Wanted: the piece between the gear of a robot's elbow and the forearm casting. It passes on the torque, shuts the grease in and holds a cable duct.

- Datum: the gear's output face; heights run away from the gear.
- Gear output: 86 mm across, its plain rim standing 10 mm out of the fixed housing, eight M5 threads on a 77 mm circle, the first at 0 degrees. Peak torque 167 N m. An O-ring of 64 mm bore and 1 mm cord lies in a groove in its face, and seals against the flange.
- Forearm: a 6 mm web with a 47 mm bore, clamped by the same screws, its face at most 6 mm up. It has access holes at radius 29, at ±67.5 degrees, for changing grease.
- Motor shaft: 30 mm across, spinning, ends 4.2 mm up. Its lip seal is 42 mm outside and 5 wide.
- Cable duct: 24 mm tube with a 40 mm flange, held by two M2.5 screws on a 32 mm circle.
- Gear, flange and forearm must go together at one angle only. Gear and forearm each have a 4.2 mm hole for a 4 mm pin, on the 77 mm circle at 157.5 degrees.
- 600 a year.

The gear's output has a plain rim, so a collar 4 mm long grips round it and centres the flange. The collar's wall is 2 mm, which makes the rim 90 mm across.

The plate is 5 mm thick, the width of the lip seal that sits in it. The pocket's floor therefore lies 0.8 mm beyond the spinning shaft's end. A boss 46.96 mm across and 4 high centres the forearm's web; its 24.15 mm bore centres the duct, and its face takes the duct's screws.

Eight clearance holes let the M5 screws clamp web and flange to the gear together. Each has a share of 167 / 0.0385 / 8 = 542 N at peak, carried by friction. A reamed 4 mm hole at 157.5 degrees, between two screws, takes the clocking pin. Two M4 threads under the access holes take grease plugs.

All seats are round and coaxial, so it is turned from aluminium 6061-T6 and then drilled.

The model, in build123d:

```python
"""Medium output flange. The gear's output face lies at z = 34, and z rises away from the gear."""

import math
from types import SimpleNamespace as Sizes
from build123d import *

HAND = 155
FIT, WIDE_FIT = 0.04, 0.15  # play on the diameter: a pilot in a bored seat, and in a milled one (over 100)
COLLAR = Sizes(long=4, wall=2)  # each output flange is centred by a collar round the circular spline
SNAP_RING = Sizes(thick=1.5, wide=2.3, slot=1.6, deep=0.6)  # SB series; one on each side of the oil seal, as shoulders for the bearings
WAVE_WASHER = Sizes(play=0.2, fitted=1, modulus=206000)  # it preloads the two bearings against each other
SEAL_ROOM, HUB_EDGE = 0.5, 0.5  # end play of the oil seal between the snap rings; the hub's length past each bearing
GREASE_PLUG, GREASE_ACCESS = Sizes(m=4, long=4, head=7, high=3.5, sunk=4), 7.5
LEAD_IN = 0.5
TORSO_SCREW, TORSO_SCREWS = (10, 35), [(65, 0), (46, 46), (-86, 0), (-86, 21)]
ACTUATORS = {
    "Waist": Sizes(gear=45, ratio=120, od=190, long=56, ring=40, pcd=180, count=18, screw=(6, 65), out_d=156, out_pcd=140, out_m=8, clock=22.5,
                   flex=112, wave=16, gear_grams=6900, rated=360, peak=823, motor=115, stack=25, ends=6.5, gap_d=87, rotor=72, torque=4.3, amps=5,
                   shaft=45, bore=40, bearing=(58, 7), seal=7, hub=66, body=130, rim=196, flange=12, partition=8, brake=20, holding=5,
                   disc=34, duct=38, passage=35, plate=20, pilot=114, clip=6, post=20, clamp=(42, 0, 0), pin=(6, 24), out_pin=32,
                   washer=(0.55, 3.2, 5, 2), plug="Mega-Fit"),
    "Large": Sizes(gear=32, ratio=120, od=142, long=42, ring=30, pcd=132, count=12, screw=(5, 50), out_d=112, out_pcd=100, out_m=6, clock=22.5,
                   flex=80, wave=12, gear_grams=3000, rated=200, peak=353, motor=100, stack=15, ends=6, gap_d=75, rotor=62, torque=2.4, amps=3,
                   shaft=40, bore=35, bearing=(52, 7), seal=5, hub=58, body=112, rim=146, flange=8, partition=5, brake=17, holding=5,
                   disc=32, duct=33, passage=30, plate=6, pilot=60, clip=13, post=20, clamp=(38, 0, 0), pin=(5, 18), out_pin=18,
                   washer=(0.45, 3, 5, 2.05), plug="Mini-Fit"),
    "Medium": Sizes(gear=25, ratio=120, od=110, long=34, ring=24, pcd=102, count=12, screw=(4, 40), out_d=86, out_pcd=77, out_m=5, clock=0,
                    flex=61, wave=9, gear_grams=1300, rated=108, peak=167, motor=84, stack=13, ends=5.5, gap_d=63, rotor=51, torque=1.4, amps=1.9,
                    shaft=30, bore=26, bearing=(42, 7), seal=5, hub=48, body=94, rim=113, flange=6, partition=4, brake=15, holding=2.5,
                    disc=26, duct=24, passage=21, plate=5, pilot=47, clamp=None, pin=(4, 14), out_pin=14, washer=(0.4, 3, 4, 2.2), plug="Micro-Fit"),
    "Small": Sizes(gear=20, ratio=100, od=90, long=29, ring=20, pcd=84, count=12, screw=(3, 35), out_d=70, out_pcd=61.4, out_m=4, clock=0,
                   flex=49, wave=8, gear_grams=810, rated=46, peak=82, motor=68, stack=10, ends=4.5, gap_d=51, rotor=40, torque=0.7, amps=1.1,
                   shaft=25, bore=21, bearing=(32, 4), seal=4, hub=38, body=78, rim=92, flange=6, partition=3.5, brake=13, holding=1.2,
                   disc=22, duct=19.6, passage=17, plate=4, pilot=36, clamp=None, pin=(3, 12), out_pin=12, washer=(0.35, 1.8, 4, 1.85), plug="Micro-Fit"),
}
WAIST, LARGE, MEDIUM, SMALL = ACTUATORS.values()
FLANGE = Sizes(**vars(SMALL) | dict(ratio=50, long=19, ring=13, screw=(3, 25), wave=6, gear_grams=520, rated=24, peak=39))
BRAKE_FLANGE = 2.5
CAP_DEPTH = 13.5
CAP_PILOT = 2
DUCT = Sizes(flange=8, thick=2.5, fit=0.15, play=0.3, proud=0.5, mouth=2, tail=1, screw=(2.5, 6), countersink=5.6)
MOTOR_SOCKETS = {"Micro-Fit": Sizes(wide=8.4, high=17, crimp=8, amps=5), "Mini-Fit": Sizes(wide=11.6, high=24, crimp=12, amps=9),
                 "Mega-Fit": Sizes(wide=15, high=28, crimp=16, amps=20)}
for a in (*ACTUATORS.values(), FLANGE):
    a.stack_z = -a.partition - 1 - a.ends  # front of the stator's stack
    a.hub_z = a.stack_z - 2.8
    a.brake_z = a.stack_z - a.stack - a.ends - 1
    a.core_z = a.brake_z - a.brake  # rear of the brake's field core
    a.frame_z = a.core_z + CAP_PILOT + BRAKE_FLANGE
    a.rear_z = a.core_z - CAP_DEPTH
    a.bearing_z = a.hub_z + HUB_EDGE  # from here: bearing, wave washer, snap ring, oil seal, snap ring, bearing
    a.seal_z = a.bearing_z + a.bearing[1] + WAVE_WASHER.fitted + SNAP_RING.thick
    a.ring_z = a.seal_z + a.seal + SEAL_ROOM
    a.shoulder_z = a.ring_z + SNAP_RING.thick + a.bearing[1]
    a.wave_z = a.long - 1 - a.wave
    a.mouth_z = a.long + max(a.seal + 4, a.plate + 3)  # front of the output flange
    a.plate_d = a.out_d + 2 * COLLAR.wall  # the output flange's rim; its boss, the pilot, centres the next link
    a.socket_r, a.o_ring, a.spline_ring, a.grease_r = a.motor / 2 - 6.5, a.out_d + 5, a.flex + 3, a.flex / 2 - 1.5
    a.socket = MOTOR_SOCKETS[a.plug]
    a.motor_r, a.lead_r = (a.motor - a.socket.wide) / 2 - 2.3, a.motor / 2 - 4
WAIST.plate_d, WAIST.grease_r = 196, 45  # its flange is a hub, on which the torso is screwed
LINKS = {
    1: Sizes(bend=LARGE, roll=LARGE, head=87, skirt=86, neck=70, flare=70, blend=40, length=106, corner=12, root=6,
             rim=72, crown=29.5, ridge=45, fall=0, screw=4, angles=(85, 150), spots=[(80, 63)],
             end=150, barrel=[(97, 0), (97, 60, 12), (106, 86, 8), (150, 86)], nose=None, hollow=None,
             floor=14, seat=113, pcd=LARGE.out_pcd, inner_seat=101, outer_seat=101, inner=(22.5, 67.5), outer=(-22.5, -67.5),
             inner_screw=(6, 30), outer_screw=(6, 30), cutter=16, spot_face=14, pad=None, plug=None,
             clamp=None, harness=[(100, 0, 20), (84, 0, 55)], swing=[]),
    2: Sizes(bend=LARGE, roll=MEDIUM, head=91, skirt=86, neck=66, flare=66, blend=70, length=134, corner=14, root=5, slope=8,
             rim=68, crown=33.5, ridge=35, fall=0, screw=4, angles=(52, 102, 154), spots=[(126, 50)],
             end=168, barrel=[(156, 0), (157, 60), (160, 67, 2), (168, 67)],
             nose=[(91, 34, 50), (92, 42, 56), (96, 52, 60), (104, 59, 62), (118, 62, 62.5), (159, 63, 63)],
             hollow=[(97, 32, 47), (98, 40, 52), (102, 49, 55), (110, 54, 56), (122, 56, 56), (156, 56, 56)],
             web=7, web_screw=(6, 25), sunk=0, pad=(149, 63), plug=(0, 32), clip=12, post=15, clamp=(35, 0, 0),
             harness=[(80, 0, 74), (102, 0, 30)], descent=(100, 55), pairs={"encoder": (80, -30, 72, 160)}, earth=(0, -39, 180)),
    3: Sizes(bend=MEDIUM, roll=MEDIUM, head=67, skirt=66, neck=49, flare=52, blend=60, length=136, corner=8, root=3,
             rim=57, crown=24.5, ridge=85, fall=4, screw=4, angles=(98, 153), spots=[(58, 43), (128, 44)],
             end=191, barrel=[(128, 0), (130, 52, 6), (145, 67, 12), (191, 67)],
             nose=[(89, 6, 24), (90, 13, 30), (96, 23, 35), (108, 34, 39), (120, 41, 42), (133, 43, 43)],
             hollow=[(96, 5, 20), (97, 11, 25), (102, 20, 30), (112, 29, 34), (122, 35, 36), (147, 37, 37)],
             floor=11, seat=142, pcd=106, inner_seat=131, outer_seat=136, inner=(60,), outer=(-20, -48, -76),
             inner_screw=(5, 20), outer_screw=(5, 16), cutter=8, spot_face=9.5, pad=(172, 67), plug=(160, 0),
             clip=11, post=20, boss=18, clamp=(84, -6, 55), harness=[(124, 8, 6), (103, 17, 30)], swing=[(66, -28, 54), (40, -35, 65), (14, -19, 70)]),
    4: Sizes(bend=MEDIUM, roll=SMALL, head=67, skirt=66, neck=48, flare=48, blend=60, length=141, corner=10, root=3, slope=0,
             rim=52, crown=29.5, ridge=32, fall=0.5, screw=4, angles=(50, 140), spots=[(133, 39)],
             end=199, barrel=[(188, 0), (189, 52), (192, 57, 2), (199, 57)],
             nose=[(90, 6, 44), (91, 12, 50), (96, 21, 53), (108, 33, 54), (126, 45, 54), (150, 52.5, 54), (170, 54, 54), (191, 54, 54)],
             hollow=[(97, 5, 41), (98, 10, 45), (103, 19, 48), (113, 29, 48), (128, 39, 48), (150, 46, 48), (170, 48, 48), (178, 48, 48)],
             web=6, web_screw=(5, 20), sunk=10, pad=(175, 54), plug=(0, 28), clip=10, post=8, clamp=(18, -26, -40),
             harness=[(48, -35, 64), (76, -18, 56), (94, 12, 42), (112, 16, 16), (128, 4, 2)], descent=(115, 40),
             pairs={"encoder": (92, -30, 44, 180)}, earth=(31, 13, 160)),
    5: Sizes(bend=SMALL, roll=SMALL, head=53, skirt=52, neck=35, flare=41, blend=45, length=121, corner=8, root=3,
             rim=52, crown=20, ridge=70, fall=0, screw=3, angles=(75, 180), spots=[(114, 34)],
             end=160, barrel=[(112, 0), (114, 47, 5), (123, 55.5, 8), (150, 55.5, 2), (152, 58, 2), (160, 58)],
             nose=[(60, 5, 12), (61, 11, 18), (66, 21, 24), (76, 26, 28), (92, 30, 33), (106, 32, 36), (117, 33, 37)],
             hollow=[(67, 4, 10), (68, 9, 15), (72, 16, 20), (80, 21, 24), (92, 24, 28), (106, 27, 31), (133, 28, 31)],
             floor=10, seat=128, pcd=90, inner_seat=116, outer_seat=118, inner=(60,), outer=(-20, -48, -76),
             inner_screw=(4, 20), outer_screw=(4, 16), cutter=6, spot_face=8, pad=(139, 55.5), plug=(142, 0),
             clip=10, post=15, boss=17, clamp=(72, -4, 45), harness=[(110, 7, 4), (91, 14, 26)], swing=[(54, -21, 47), (30, -29, 56), (9, -19, 62)]),
    6: Sizes(bend=SMALL, roll=SMALL, head=55, skirt=54, neck=50, flare=48, blend=40, length=63, corner=9, root=5, slope=0,
             rim=45, crown=27, ridge=16, fall=0, screw=3, angles=(90, 180), spots=[(56, 40)],
             end=116, barrel=[(101, 0), (102, 50), (106, 57, 2), (116, 57)],
             nose=[(56, 26, 44), (57, 35, 49), (61, 45, 52), (70, 52, 53), (82, 53, 53), (104, 53, 53)],
             hollow=[(61, 24, 36), (62, 32, 39), (67, 41, 40), (75, 46, 44), (84, 47, 47), (103, 47, 47)],
             web=5, web_screw=(4, 16), sunk=0, pad=(88, 53), plug=(0, 17), clip=9, post=8, clamp=(15, 20, 215),
             harness=[(34, 26, 56), (48, 17, 42), (55, 7, 24), (62, 2, 11)], descent=(48, 48),
             pairs={"encoder": (20, -17, 61, 20), "power": (20, -31, 55, 20)}, earth=(25, -11, 200)),
}
METRIC = {2: (0.4, 3.8, 1.5, 2.2, 4.4), 2.5: (0.45, 4.5, 2, 2.9, 5), 3: (0.5, 5.5, 2.5, 3.4, 6), 4: (0.7, 7, 3, 4.5, 8),
          5: (0.8, 8.5, 4, 5.5, 9.5), 6: (1, 10, 5, 6.6, 11), 8: (1.25, 13, 6, 9, 15), 10: (1.5, 16, 8, 11, 18)}


def polar(radius, angle):
    return radius * math.cos(math.radians(angle)), radius * math.sin(math.radians(angle))


def bolt_circle(diameter, count, start=0):
    return [polar(diameter / 2, start + 360 * i / count) for i in range(count)]


def both_sides(spots):
    """The spots and their mirror images across the x axis."""
    return [(x, side * y) for x, y in spots for side in (1, -1) if side > 0 or abs(y) > 0.01]


def top(z):
    return Plane.XY.offset(z)


def outline(corners):
    """A closed outline; a corner with a third number is rounded by it."""
    with BuildSketch() as sketch:
        with BuildLine():
            Polyline(*[c[:2] for c in corners], close=True)
        make_face()
        for c in corners:
            if len(c) > 2:
                fillet(sketch.vertices().sort_by_distance((c[0], c[1], 0))[0], c[2])
    return sketch.sketch


def broken(points):
    """A lathe contour of (radius, z); a corner with a third number is chamfered by it."""
    out = []
    for i, p in enumerate(points):
        if len(p) == 2:
            out.append(p)
            continue
        for q in (points[i - 1], points[(i + 1) % len(points)]):
            share = p[2] / math.dist(p[:2], q[:2])
            out.append((p[0] + (q[0] - p[0]) * share, p[1] + (q[1] - p[1]) * share))
    return out


def section(points):
    """Half a turned piece's section, ready to revolve about z."""
    return Plane.XZ * outline(broken(points))


def holes(what, face, spots, kind, d, depth, through=False, above=0, pitch=None, point=140, spare=0.8, countersink=0):
    """A row of a hole table. kind: drill, ream, tap or flat (a counterbore); above: how far metal may stand over the face;
    spare: what is drilled past a reamer's end."""
    pitch = pitch or (METRIC[d][0] if kind == "tap" else 0)
    return Sizes(what=what, face=face, spots=spots, kind=kind, d=d, depth=depth, through=through, above=above, pitch=pitch, point=point, countersink=countersink,
                 drill={"tap": round(round((d - pitch) * 20) / 20, 2), "ream": d - 0.2}.get(kind, d),
                 drilled=depth + (0 if through else {"tap": 2 * pitch, "ream": spare}.get(kind, 0)))


def clearance(what, face, spots, m, depth):
    return holes(what, face, spots, "drill", METRIC[m][3], depth, through=True)


def counterbored(what, face, spots, m, depth, sunk):
    return [holes(what + ", counterbore", face, spots, "flat", METRIC[m][4], sunk),
            clearance(what, face.offset(-sunk), spots, m, depth - sunk)]


def drilled(table):
    """The metal that the holes of a table take out."""
    out = []
    for h in table:
        edge = [(0, h.above), (h.d / 2, h.above), (h.d / 2, -h.depth)]
        if h.countersink:
            edge[1:2] = [(h.countersink / 2, 0), (h.d / 2, (h.d - h.countersink) / 2)]
        if h.drilled > h.depth:
            edge += [(h.drill / 2, -h.depth), (h.drill / 2, -h.drilled)]
        point = 0 if h.through or h.kind == "flat" else h.drill / 2 / math.tan(math.radians(h.point / 2))
        with BuildPart() as hole:
            revolve(section(edge + [(0, -h.drilled - point)]), Axis.Z)
        out += [h.face.location * Pos(*spot) * hole.part.solid() for spot in h.spots]
    return out


def turned(contour, table=()):
    """A piece that is one revolved contour and a table of holes."""
    with BuildPart() as piece:
        revolve(section(contour), Axis.Z)
        for row in table:
            add(drilled([row]), mode=Mode.SUBTRACT)
    return piece.part


def output_screws(a):
    return bolt_circle(a.out_pcd, 8, a.clock)


def output_pin(a):
    """The pin through the output flange, between two screws, which clocks it on the gear and the next link on it."""
    return polar(a.out_pcd / 2, 157.5 + a.clock)


def grease_ports(a):
    return both_sides([polar(a.grease_r, 67.5 - a.clock)])


def pilot_radius(seat):
    return (seat - (WIDE_FIT if seat > 100 else FIT)) / 2


def output_contour(a, outside):
    """What all output flanges share: a collar round the circular spline, and seats for the lip seal and the duct."""
    rear, front, collar, seat = a.long - COLLAR.long, outside[-1][1], (a.out_d + FIT) / 2, (a.duct + DUCT.fit) / 2
    recess = a.duct / 2 + DUCT.flange + 0.2
    mouth = [(recess, front), (recess, a.mouth_z)] * (front > a.mouth_z) + [(seat, a.mouth_z, LEAD_IN)]
    step = [(a.out_d / 2 + COLLAR.wall, a.long)] if outside[0][1] == a.long else []
    return [(collar, rear, 0.3), (a.out_d / 2 + COLLAR.wall, rear, 0.3), *step, *outside, *mouth, (seat, a.long + a.seal, 0.3),
            (a.bearing[0] / 2, a.long + a.seal), (a.bearing[0] / 2, a.long, LEAD_IN), (collar, a.long)]


def output_holes(a, thick, sunk, grease=None):
    """Screws, clocking pin and grease ports of an output flange of that thickness; grease: its thickness at the ports, if that differs."""
    face, grease, well = top(a.long + thick), grease or thick, GREASE_PLUG.sunk * sunk
    screws = ("output screws", face, output_screws(a), a.out_m, thick)
    wells = [holes("grease ports, counterbore", top(a.long + grease), grease_ports(a), "flat", GREASE_ACCESS, well)] * sunk
    return [*(counterbored(*screws, a.out_m + 0.5) if sunk else [clearance(*screws)]), holes("clocking pin", face, [output_pin(a)], "ream", a.pin[0], thick, True),
            *wells, holes("grease ports", top(a.long + grease - well), grease_ports(a), "tap", GREASE_PLUG.m, grease - well, True),
            holes("duct screws", top(a.mouth_z), duct_screws(a), "tap", DUCT.screw[0], a.mouth_z - a.long - a.seal if a is not WAIST else 6, a is not WAIST)]


def output_flange_contour(a):
    seat, pilot, rim = a.long + a.plate, pilot_radius(a.pilot), a.plate_d / 2
    return output_contour(a, [(rim, a.long, LEAD_IN)] * (a is WAIST) + [(rim, seat, 0.3), (pilot, seat), (pilot, a.mouth_z, LEAD_IN)])


def output_flange_holes(a):
    if a is WAIST:
        return [*output_holes(a, a.plate, True, a.mouth_z - a.long),
                holes("torso screws", top(a.long + a.plate), both_sides(TORSO_SCREWS), "tap", TORSO_SCREW[0], a.plate, True)]
    return output_holes(a, a.plate, False)


def duct_screws(a):
    return bolt_circle(a.duct + DUCT.flange, 2)


TOOL_FACE = HAND - LINKS[6].end - SMALL.flange  # above the seventh actuator's origin
FLANGE.mouth_z = TOOL_FACE - DUCT.thick - 0.5  # its duct lies sunk in the tool's face
a = MEDIUM

result = turned(output_flange_contour(a), output_flange_holes(a))
```
